This is the part people buy the toy for: a spaceship body with pointed nose, cockpit, side pods and tail engines, over the middle of a small quadcopter. It carries no load except handling and propeller wash, and every gram costs flight time.

Measure from the floor at the craft's centre. Four 3 x 3 mm carbon arms leave along the diagonals, flats level, axes 26.5 mm up. The canopy holds on to these and must come off by hand. Inside, clear a 38 x 36 mm board with screws up to 36.5 mm, and an antenna reaching 44 mm toward the nose at 38 mm. The cell slides out at the tail with its top at 19.5 mm.

Propellers sweep 67.5 mm radius about (±80, ±80); beyond 40 mm from their shafts the blades stay above 44 mm. Total height allowed is 65 mm. We need 100,000 a year.

With no load to carry, the canopy can be a skin. I vacuum form it in PETG film, on average 0.3 mm thick once drawn, which comes to about 5.5 g and springs without cracking. Hull, cheeks, wings, side pods and engines are one surface, and their outlines widen toward the rim so that the film lifts off its tool.

The rim lies at 21 mm, 1.5 mm above the cell's path. The cockpit rises to about 57 mm, but the side pods, which lie under the rear propellers, stop at 40.4 mm and so stay more than 3 mm below the blades.

Four keyholes hold it. Each is a 4.3 mm hole, just over the tube's 4.24 mm diagonal, above a 2.5 mm throat. The 3 mm tube spreads each lip by 0.25 mm, and the lips then close under its corners. The mouths flare to find the arms. The holes are drilled and routed after forming.

The part in build123d (millimetres):

```python
"""Canopy."""

import functools
import math
from build123d import *

ROTOR_XY = 80  # each rotor shaft from the centre, along x and y
ARM_Z = 26.5
RIM_Z, FILM, SKIRT, END_LEAN, END_ROUND = 21, 0.3, 3, 0.06, 0.9  # the film is thicker on top and thinner at the rim
NOTCH_D, NOTCH_THROAT, NOTCH_LEAD = 4.3, 2.5, 1  # keyholes whose lips spring 0.25 each and catch under the arms' corners
HULL = [
    (-65.5, 35, (1.3, 34.8), (2.4, 34), (3, 32.4), 3.6),
    (-58, 40, (1.8, 39.8), (3.4, 39.5), (4.8, 39), 6.8),
    (-48, 44, (2.6, 43.5), (5.2, 42.7), (7.4, 42), 10.5),
    (-36, 47.5, (3.2, 46.7), (7.5, 45.4), (10.4, 44.4), 15),
    (-28, 50.3, (3.8, 49.3), (10, 46), (13, 45), 19),
    (-20, 53, (5.5, 52), (12.5, 46.2), (16.5, 45), 22.5),
    (-10, 55.5, (7.2, 54.8), (15.5, 45.8), (21.5, 44.4), 26),
    (2, 57, (8.6, 56.5), (18, 45.8), (26, 44), 29),
    (12, 57.3, (9, 56.9), (19, 45.8), (28, 43.6), 30.5),
    (22, 57, (8.5, 56.6), (18, 45.6), (29, 42.8), 31),
    (32, 54.5, (7, 54.2), (15, 45.2), (28, 41), 30),
    (41, 50.8, (4.5, 50.5), (10, 44), (24.5, 40), 26.5),
    (46, 43, (4, 42.8), (9, 41.5), (21.5, 38.5), 23.5),
    (52, 36, (3.5, 35.8), (8, 35.4), (16.5, 34), 18.5),
]
CHEEKS = [
    (-45.6, 27, (13.5, 27), (19, 32.8), (22.8, 32.8), 23.7),
    (-37, 32.5, (14.5, 32.5), (19.5, 36.3), (24, 36.3), 25),
    (-30, 36, (15, 36), (20, 37.2), (24.5, 36.8), 25.5),
    (-25.5, 40, (15.5, 40), (21, 40), (27.3, 39.5), 28.5),
    (-12, 40, (16, 40), (21, 40), (26.4, 39.6), 27.7),
    (-3, 39.8, (16, 39.8), (20.5, 39.8), (25, 39.3), 26.6),
    (6, 38, (16, 38), (19.5, 38), (23, 37.5), 25),
]
BARREL_Y = 45.7
BARREL = [
    (2.5, 33, (1, 32.6), (1.8, 30), 2.5),
    (6.5, 37.5, (2.4, 37), (4.4, 33), 5.2),
    (11, 40.2, (3.8, 39.8), (6.8, 35), 7.7),
    (22, 40.4, (4, 40), (7, 35), 7.9),
    (32.5, 40.4, (4, 40), (7, 35), 7.9),
    (37.5, 37.5, (2.8, 37), (5, 33), 5.8),
]
ENGINE_Y = 13
ENGINE = [
    (42, 41, (2, 40.6), (5, 38), 6.5),
    (47.5, 47.5, (1.6, 46.8), (6.5, 41), 7.6),
    (51, 44.5, (2.4, 44), (6.6, 39), 7.6),
    (55, 38.5, (2.2, 38), (5, 34), 6),
]
WING = [
    (22, -12, (0, 41), (22, 43.5), (37, 40), 40),
    (28, 0, (7, 41.5), (22, 43.2), (35.5, 40.3), 38),
    (32, 7.5, (11, 40.2), (23, 41.3), (33.5, 39.8), 36),
    (37, 11, (13, 38.6), (23, 39.2), (32.5, 38.6), 34.5),
    (45, 12, (14, 39.3), (23, 39.8), (31.5, 39.3), 33.5),
]


def level(z):
    return Plane.XY.offset(z)


def evened(rows, count, trim=0.0):
    """Rows of numbers at even steps of the first, on curves that never overshoot the given ones."""
    steps = [b[0] - a[0] for a, b in zip(rows, rows[1:])]
    rates = [[(v - u) / h for u, v in zip(a, b)] for a, b, h in zip(rows, rows[1:], steps)]
    slopes = [rates[0], *([2 * p * q / (p + q) if p * q > 0 else 0 for p, q in zip(a, b)] for a, b in zip(rates, rates[1:])), rates[-1]]
    out = []
    for i in range(count):
        s, k = trim + i * (sum(steps) - 2 * trim) / (count - 1), 0
        while k < len(steps) - 1 and s > steps[k]:
            s, k = s - steps[k], k + 1
        t, h = s / steps[k], steps[k]
        out.append([(1 + 2 * t) * (1 - t) ** 2 * a + t * (1 - t) ** 2 * h * p + t * t * (3 - 2 * t) * b + t * t * (t - 1) * h * q
                    for a, b, p, q in zip(rows[k], rows[k + 1], slopes[k], slopes[k + 1])])
    return out


def both_sides(rows, y=0):
    """Whole outlines, rim to rim, from the half outlines of a body that is centred on y."""
    out = []
    for x, crown, *corners, rim in rows:
        half = [*corners, (rim, RIM_Z)]
        out.append((x, [(y - u, z) for u, z in half[::-1]] + [(y, crown)] + [(y + u, z) for u, z in half]))
    return out


def arch(rows, count, blend, inset, rounded=True, at=Plane.XY):
    """A smooth body along x through arched outlines with blended corners, running SKIRT past the rim; inset gives the room inside it."""
    flat = evened([(x, *(v for point in outline for v in point)) for x, outline in rows], count, inset)
    grid = [[Vector(r[0], u, z) for u, z in zip(r[1::2], r[2::2])] for r in flat]
    wires = []
    for k, given in enumerate(grid):
        row, poles = list(given), []
        for end, near in ((0, 1), (-1, -2)):
            row[end] += (row[end] - row[near]) * (SKIRT / (row[near].Z - row[end].Z))
        run = [b - a for a, b in zip(grid[max(k - 1, 0)], grid[min(k + 1, count - 1)])]
        for j, corner in enumerate(row):
            sides = [row[i] - corner for i in (j - 1, j + 1) if 0 <= i < len(row)]
            ways = [(row[i + 1] - row[i]).normalized() for i in (j - 1, j) if 0 <= i < len(row) - 1]
            inward = [Vector(0, way.Z, -way.Y) for way in ways]
            mitre = (inward[0] + inward[-1]) / (1 + inward[0].dot(inward[-1]))
            first, middle, last = (n * (inset * math.hypot(1, run[j].dot(n.normalized()) / run[j].X)) for n in (inward[0], mitre, inward[-1]))
            if len(sides) == 1:
                poles.append(corner + Vector(0, middle.Y, 0))
            else:
                before, after = (corner + side * min(blend / side.length, 0.4) for side in sides)
                poles += [before + first, corner + middle, after + last]
        toward_middle = 1 - 2 * k / (count - 1)
        poles = [p + Vector(toward_middle * END_LEAN * (p.Z - RIM_Z), 0, 0) for p in poles]
        spans = len(poles) - 3
        top = Edge.make_bspline(poles, [0, 0, 0, *range(spans + 1), spans, spans, spans], 3)
        wires.append(Wire([top, Edge.make_line(poles[-1], poles[0])]))
    body = Solid.make_loft(wires)
    ends = [edge for edge in body.edges() if edge.bounding_box().size.Z > SKIRT]
    return at * (body.fillet(END_ROUND - inset, ends) if rounded else body)


def canopy_bodies(inset):
    """Hull with cockpit, cheeks, two wings with their barrels, and two tail engines."""
    spanwise = Plane(origin=(0, 0, 0), x_dir=(0, 1, 0), z_dir=(0, 0, 1))
    wing = [(y, [(-x, z) for x, z in [(rear, RIM_Z), *corners[::-1], (front, RIM_Z)]]) for y, front, *corners, rear in WING]
    sides = [arch(wing, 24, 3, inset, False, spanwise), arch(both_sides(BARREL, BARREL_Y), 30, 2.5, inset), arch(both_sides(ENGINE, ENGINE_Y), 18, 2, inset)]
    return [arch(both_sides(HULL), 44, 1.8, inset), arch(both_sides(CHEEKS), 36, 1.8, inset), *sides, *(side.mirror(Plane.XZ) for side in sides)]


@functools.cache
def canopy_body(inset):
    hull, *others = canopy_bodies(inset)
    return hull.fuse(*others)


(rim, *outside), (opening, *inside) = (canopy_body(inset).split(level(RIM_Z)).faces().sort_by(Axis.Z) for inset in (0, FILM))
with BuildPart() as canopy:
    add(Solid(Shell([*outside, *inside, Face(rim.outer_wire(), [opening.outer_wire()])])))
    mouth = NOTCH_THROAT / 2 + NOTCH_LEAD
    with BuildSketch(*[Plane.YZ.rotated((0, 0, bearing)) for bearing in (45, 135)]):
        with Locations((0, ARM_Z)):
            Circle(NOTCH_D / 2)
            Rectangle(NOTCH_THROAT, ARM_Z - RIM_Z, align=(Align.CENTER, Align.MAX))
        Polygon((-mouth - 1, RIM_Z - 1), (mouth + 1, RIM_Z - 1), (0, RIM_Z + mouth), align=None)
    extrude(amount=ROTOR_XY, both=True, mode=Mode.SUBTRACT)

result = canopy.part
```
